When a drain camera jams, the operator drags it back by its push cable with up to 300 N. The cable's strength is all in a smooth glass-fibre core, 5 mm in diameter, which cannot be threaded or crimped. Something has to anchor that core in the steel end fitting.

Requirements:
- The fitting has a 14.1 mm bore with 35 mm of free length. It ends in a flat floor with a 9.7 mm hole, through which the cable enters. The pull draws the anchor against this floor. When the operator pushes the camera in, the cable thrusts the anchor the other way, towards the socket, and it must not move.
- The jacket is stripped at the floor. A thin coax and five wires leave it there and must get past the anchor to a socket at the bore's other end.
- The wires must not be pinched or carry load.
- Wet surroundings, stainless neighbours.
- 300 a year.

Glass that cannot be crimped or threaded has to be bonded, so the anchor is a sleeve with a long glue line. Its 5.2 mm bore grips 20 mm of core. The bond area is π x 5 x 20 = 314 mm², and 300 N loads it with only 1 MPa, which leaves room for an imperfect joint.

The outside is 13.9 mm, a sliding fit in the fitting, and is bonded there with epoxy. Without that joint a push would slide the sleeve off the floor and crush the wires against the socket. Its area is about π x 13.9 x 24 = 1048 mm², so even a push of 300 N loads it with only 0.3 MPa. At the cable's end a recess 12 mm wide and 4 mm deep lets the wires spread from the jacket before they enter three 2.5 mm holes round the core. The rim left outside the recess bears on the floor: about 26 mm², or 12 MPa at full pull. The wires stay clear of that contact.

At 24 mm overall, it leaves 11 mm for the wires to gather behind the socket. It is turned and parted from 303 bar, which cuts freely, and the three holes are drilled afterwards.

The part in build123d (millimetres):

```python
"""Ferrule. Bonded on the cable's bared glass core, where it holds 1500 N; the wires pass through its three holes. z = 0 is the end towards the socket; the recessed end, at z = 24, bears on the fitting's floor."""

import math
from build123d import *

CORE_D = 5
FERRULE, FERRULE_ROOM, FERRULE_HOLES = (13.9, 24), (12, 4), (2.5, 4.7)
BASE = (Align.CENTER, Align.CENTER, Align.MIN)
Z = Vector(0, 0, 1)


def polar(r, degrees):
    return r * math.cos(math.radians(degrees)), r * math.sin(math.radians(degrees))


def facing(origin, way, x_dir=None):
    """A place whose z axis points along way."""
    return Location(Plane(origin=origin, z_dir=way, x_dir=x_dir))


def outline(points, plane=Plane.XY):
    """A closed sketch; a third value rounds that corner (+) or chamfers it (-)."""
    with BuildSketch(plane, mode=Mode.PRIVATE) as sketch:
        Polygon(*[p[:2] for p in points], align=None)
        for x, y, size in [p for p in points if len(p) > 2]:
            corner = sketch.vertices().sort_by_distance((x, y, 0))[0]
            fillet(corner, size) if size > 0 else chamfer(corner, -size)
    return sketch.sketch


def half_section(points):
    """The half section of a round piece, from (diameter, z, corner) points."""
    return outline([(p[0] / 2, *p[1:]) for p in points], Plane.XZ)


def post(origin, way, d, length, mode=Mode.ADD):
    with Locations(facing(origin, way)):
        Cylinder(d / 2, length, align=BASE, mode=mode)


def drill(origin, way, d, depth):
    post(origin, way, d, depth, Mode.SUBTRACT)


def ferrule_holes():
    return [polar(FERRULE_HOLES[1], 120 * k) for k in range(3)]


(outside, length), (room, deep) = FERRULE, FERRULE_ROOM
with BuildPart() as part:
    revolve(half_section([(CORE_D + 0.2, 0), (outside, 0), (outside, length, -0.3), (room, length), (room, length - deep), (CORE_D + 0.2, length - deep)]), Axis.Z)
    for x, y in ferrule_holes():
        drill((x, y, 0), Z, FERRULE_HOLES[0], length)

result = part.part
```
